The front end of an air cylinder is closed by a cartridge that guides and seals a 6 mm rod. Datum: the floor of its seat in the body, z outwards.
- Seat: 13 mm bore. A loose 1.4 mm retainer washer and a retaining ring hold the cartridge; the washer's inner face is at z8.1. It must push in 0.3 mm further while the ring is fitted.
- Inwards, the bore is 12.6 mm to z−5.5, then 12 mm. Air enters from the side at z−3 and must pass freely. The piston's bumper comes to z−7.5.
- Parts to hold: wrapped bush 8 outside, 10 long, pressed in; rod seal 10 outside, 3 high, under the washer; O-ring 10.5 x 1.5.
- 10 bar pushes it outwards with 105 N.
- 2,400 a year.

Seal, bush and seat must share one axis or the rod will bind. The cartridge is therefore turned from 6061-T6, with the outside, seal pocket and bush seat cut in one chucking.

The flange is 12.95 mm across and 7.8 mm long, which leaves the 0.3 mm needed to fit the ring. Its O-ring groove, 10.6 mm in diameter, squeezes the 1.5 mm cord to 1.2 mm in the 13 mm seat, or 20 %.

Inside, a 10 mm pocket 3.5 mm deep takes the seal. The 8 mm bush seat follows for 10 mm and ends at a 1 mm lip with a 6.5 mm hole, which stops the bush. That makes 14.5 mm, so the part needs a nose of 6.7 mm reaching into the cylinder. The nose is 10.5 mm across, which leaves 1 mm all round for the air where it enters, and it ends 1.1 mm short of the piston's bumper.

CAD program (FreeCAD, mm):

```python
"""Cartridge. Its origin is the flange's shoulder, which in use stands 0.3 outward of the seat's floor; z points outwards."""

import FreeCAD as App
import Part
from FreeCAD import Vector

EDGE = 0.2  # broken edges
LEAD_IN = 0.3
SEAT_DEPTH = 12
RING_EDGE = 1.5
GLAND_D, NOSE_D = 12.95, 10.5  # air passes round the nose
O_GROOVE_D, O_GROOVE_W, O_LAND = 10.6, 2, 1.2  # ISO 3601 static groove, 20 % squeeze
RING_T = 1
RETAINER_T = 1.4
GLAND_PLAY = 0.3  # pushed in so far to fit its ring, against which the air then holds it
PLUG_FLANGE = SEAT_DEPTH - GLAND_PLAY - RING_EDGE - RING_T
CARTRIDGE_FLANGE = PLUG_FLANGE - RETAINER_T
CARTRIDGE_NOSE, CARTRIDGE_BORE = 6.7, 6.5
ROD_SEAL_D = 10
SEAL_POCKET = 3.5
BUSH_D = 8
BUSH_L = 10


def pocket(piece, z, d, depth, mouth=0.0):
    """The piece with a flat-bottomed hole down from height z, with a countersunk mouth."""
    piece = piece.cut(Part.makeCylinder(d / 2, depth, Vector(0, 0, z - depth)))
    if mouth:
        piece = piece.cut(Part.makeCone(d / 2, d / 2 + mouth, mouth, Vector(0, 0, z - mouth)))
    return piece


def gland(flange, nose):
    """The cartridge's outside; the shoulder is at z = 0 and the nose points to -z."""
    outline = [
        (0, -nose),
        (NOSE_D / 2 - LEAD_IN, -nose),
        (NOSE_D / 2, -nose + LEAD_IN),
        (NOSE_D / 2, 0),
        (GLAND_D / 2, 0),
        (GLAND_D / 2, O_LAND),
        (O_GROOVE_D / 2, O_LAND),
        (O_GROOVE_D / 2, O_LAND + O_GROOVE_W),
        (GLAND_D / 2, O_LAND + O_GROOVE_W),
        (GLAND_D / 2, flange - EDGE),
        (GLAND_D / 2 - EDGE, flange),
        (0, flange),
        (0, -nose),
    ]
    profile = Part.Face(Part.makePolygon([Vector(r, 0, z) for r, z in outline]))
    return profile.revolve(Vector(0, 0, 0), Vector(0, 0, 1), 360)


cartridge = gland(CARTRIDGE_FLANGE, CARTRIDGE_NOSE)
cartridge = pocket(cartridge, CARTRIDGE_FLANGE, CARTRIDGE_BORE, CARTRIDGE_FLANGE + CARTRIDGE_NOSE)
cartridge = pocket(cartridge, CARTRIDGE_FLANGE, ROD_SEAL_D, SEAL_POCKET, LEAD_IN)
cartridge = pocket(cartridge, CARTRIDGE_FLANGE - SEAL_POCKET, BUSH_D, BUSH_L, LEAD_IN)

result = cartridge.removeSplitter()
Part.show(result)
```
